The left side of a sweeping robot's cover is yours. z is up from the floor, y rearward from the machine's datum.

The hood ends against your inner face. Its outer line rises from (y -430, z 442) to z 450, follows a 340 mm radius about (-90, 450), then a 460 mm radius about (-80, 330), and drops straight at y 380. The front panel's line runs from (-430, 442) to (-300, 368), down to (-300, 270), and forward to (-400, 212). Its bends at (-300, 368) and (-300, 270) have a 5 mm radius on the outer face. Cover both ends.

The frame meets your inner face with M8 threads at (-235, 591) and (230, 591), and M6 at (-170, 185) and (300, 100). Bumper arms pass below, up to z 65.

The whole cover, about 7 kg, lifts off for service. Dust and knocks; ten a year.

A flat panel needs no forming tool, so it is cut from 3 mm white ABS on a CNC router. A laser would melt the edges and give off toxic fumes, hydrogen cyanide among them. ABS takes a knock, and solvent cement joins it to the rest of the cover.

Its outline follows the outer faces of hood and front panel, so it hides their cut ends and finishes flush. At the front panel's two bends this panel's inner corners are rounded to the same 5 mm. Sharp corners would leave 0.8 mm of the cut end showing at each, and a knock could start a crack from them. The front edge drops straight from the front panel's end at y -400. The lower edge is at z 80, 15 mm above the bumper arms, so it needs no notches for them.

The cover is cemented together from sheets and will not match the frame exactly. The holes are therefore wide: 10 mm for the M8 screws and 7.6 mm for the M6, with washers over them. That lets the panel shift about 1 mm at the top and 0.8 mm below.

CAD program (build123d, mm):

```python
"""Left panel."""

import math
from build123d import *

CLEAR = {3: 3.4, 4: 4.5, 5: 5.5, 6: 6.6, 8: 9}  # ISO 273 clearance holes
LENGTH = 830
HEIGHT = 790
SKIN = 3  # ABS sheet
HEM_Z = 80  # lower edge of the cover
NOSE_Y = -450
REAR_Y = NOSE_Y + LENGTH
BROW_Y, BROW_Z = -430, 442  # lip of the overhanging hood
HOOD_R, TAIL_R = 340, 460
HOOD_C, TAIL_C = (BROW_Y + HOOD_R, HEIGHT - HOOD_R), (REAR_Y - TAIL_R, HEIGHT - TAIL_R)
WALL_Y, WALL_TOP, WALL_FOOT, SLOPE = -300, 368, 270, 30  # front wall, and the slope below it
CHEEK_Y = -400  # front edge of the side panels
HEAT_R = 5  # radius of the front panel's bends, on its outer face
STANDOFFS = [(-170, 185), (300, 100)]
POST_Y = (-235, 230)
BAR_Z = 591
WALL_SENSOR = (-198, 336)
SENSOR_D = 18
X = Vector(1, 0, 0)
Z = Vector(0, 0, 1)


def at(point, axis=Z, x_way=None):
    """A place whose z runs along axis, and whose x along x_way."""
    return Location(Plane(origin=point, z_dir=axis, x_dir=x_way))


def drill(points, axis, diameter, depth=6):
    """Holes through a wall, to depth each way from the points."""
    with Locations(*[at(p, axis) for p in points]):
        Cylinder(diameter / 2, 2 * depth, mode=Mode.SUBTRACT)


def slope_z(y):
    return WALL_FOOT - (WALL_Y - y) * math.tan(math.radians(SLOPE))


front = [(CHEEK_Y, HEM_Z)]
sensor = False

with BuildPart() as panel:
    with BuildSketch(Plane.YZ):
        with BuildLine():
            Polyline((REAR_Y, TAIL_C[1]), (REAR_Y, HEM_Z), *front, (CHEEK_Y, slope_z(CHEEK_Y)), (WALL_Y, WALL_FOOT),
                     (WALL_Y, WALL_TOP), (BROW_Y, BROW_Z), (BROW_Y, HOOD_C[1]))
            CenterArc(HOOD_C, HOOD_R, 90, 90)
            Line((HOOD_C[0], HEIGHT), (TAIL_C[0], HEIGHT))
            CenterArc(TAIL_C, TAIL_R, 0, 90)
        make_face()
    extrude(amount=SKIN, dir=X)
    fillet(panel.edges().filter_by(Axis.X).filter_by_position(Axis.Y, WALL_Y - 1, WALL_Y + 1), HEAT_R)  # covers the front panel's bends
    drill([(0, y, BAR_Z) for y in POST_Y], X, CLEAR[8] + 1)
    drill([(0, *p) for p in STANDOFFS], X, CLEAR[6] + 1)
    if sensor:
        drill([(0, *WALL_SENSOR)], X, SENSOR_D + 12)

result = panel.part
```
